A jib's boom turns on a fixed vertical shaft in front of its column, and this part holds the shaft's lower end. Take the column's centre as datum: the column is 273 mm in diameter, and the shaft, 49.98 mm in diameter, stands 260 mm in front. Another support holds the shaft 610 mm higher, and both must take it in line after they have been fixed to the column. A ring of 60 mm outside diameter rests on top round the shaft and brings 3.5 kN down. A 66 mm washer bears underneath. The boom also pushes the shaft sideways with up to 16 kN, anywhere within a 220° arc. A 10 mm rib stands below, reaching 84 mm out from the column. Sixty are needed a year.

The side load lies in the plane of a flat plate, which is where a plate is strongest, so I cut the bracket by laser from 20 mm S235. Its outline tapers from a 147 mm radius at the column to 48 mm round the shaft, enough to back the ring and washer. Just in front of the column it is about 204 mm wide. The 3.5 kN acts 122 mm further out and bends it there with 31 MPa, even without the rib.

The back is cut to a radius of 138 mm and stops 25 mm in front of the centre. It therefore wraps 159° of the tube, gives a long weld and still slides on from the front. A 273 mm tube may come 2.7 mm over size; with a back cut to the column's own 136.5 mm, the two tips would then touch first and hold the plate 6.6 mm too far out. At 138 mm even that tube clears, by 0.1 mm. The weld fills the gap, which is 1.5 mm on a true tube and 2.9 mm on the smallest.

The seat is bored to 50.2 mm while the plate is loose; two M8 threads hold it for that. It is then welded with a dummy shaft through both seats, and the 0.2 mm of play takes up what the weld moves.

The part in FreeCAD (millimetres):

```python
"""Lower bracket."""

import math
import FreeCAD as App
import Part
from FreeCAD import Vector

THICK = 20
LEAD_IN = 0.5
JIG_PLAY = 0.2  # in two seats that are welded in line on a dummy shaft
SLEW_OFFSET = 260
TOP_R, NOSE_R = 147, 48
BRACKET_BACK = 25
BRACKET_R = 138  # the back's cut, which clears a column tube 1% over size
SHAFT_D = 50
BORER_SCREWS = [(SLEW_OFFSET - 80, j * 40) for j in (-1, 1)]  # hold the loose bracket while its seat is bored
BORER_SCREW_D = 8


def polar(r, degrees):
    return Vector(r * math.cos(math.radians(degrees)), r * math.sin(math.radians(degrees)), 0)


# Two circles joined by their tangents, cut off at the back and hollowed for the column
nose = Vector(SLEW_OFFSET, 0, 0)
spread = math.degrees(math.acos((TOP_R - NOSE_R) / SLEW_OFFSET))
outer = math.degrees(math.acos(BRACKET_BACK / TOP_R))
inner = math.degrees(math.acos(BRACKET_BACK / BRACKET_R))
outline = [
    Part.Arc(polar(TOP_R, -outer), polar(TOP_R, -(outer + spread) / 2), polar(TOP_R, -spread)),
    Part.LineSegment(polar(TOP_R, -spread), nose + polar(NOSE_R, -spread)),
    Part.Arc(nose + polar(NOSE_R, -spread), nose + polar(NOSE_R, 0), nose + polar(NOSE_R, spread)),
    Part.LineSegment(nose + polar(NOSE_R, spread), polar(TOP_R, spread)),
    Part.Arc(polar(TOP_R, spread), polar(TOP_R, (outer + spread) / 2), polar(TOP_R, outer)),
    Part.LineSegment(polar(TOP_R, outer), polar(BRACKET_R, inner)),
    Part.Arc(polar(BRACKET_R, inner), polar(BRACKET_R, 0), polar(BRACKET_R, -inner)),
    Part.LineSegment(polar(BRACKET_R, -inner), polar(TOP_R, -outer)),
]
bracket = Part.Face(Part.Wire([line.toShape() for line in outline])).extrude(Vector(0, 0, THICK))

# The shaft's seat and its lead-in
seat_r = (SHAFT_D + JIG_PLAY) / 2
bracket = bracket.cut(Part.makeCylinder(seat_r, THICK + 2, Vector(SLEW_OFFSET, 0, -1)))
bracket = bracket.cut(Part.makeCone(seat_r, seat_r + LEAD_IN, LEAD_IN, Vector(SLEW_OFFSET, 0, THICK - LEAD_IN)))

for x, y in BORER_SCREWS:
    bracket = bracket.cut(Part.makeCylinder(BORER_SCREW_D / 2, THICK + 2, Vector(x, y, -1)))

result = bracket
Part.show(result)
```
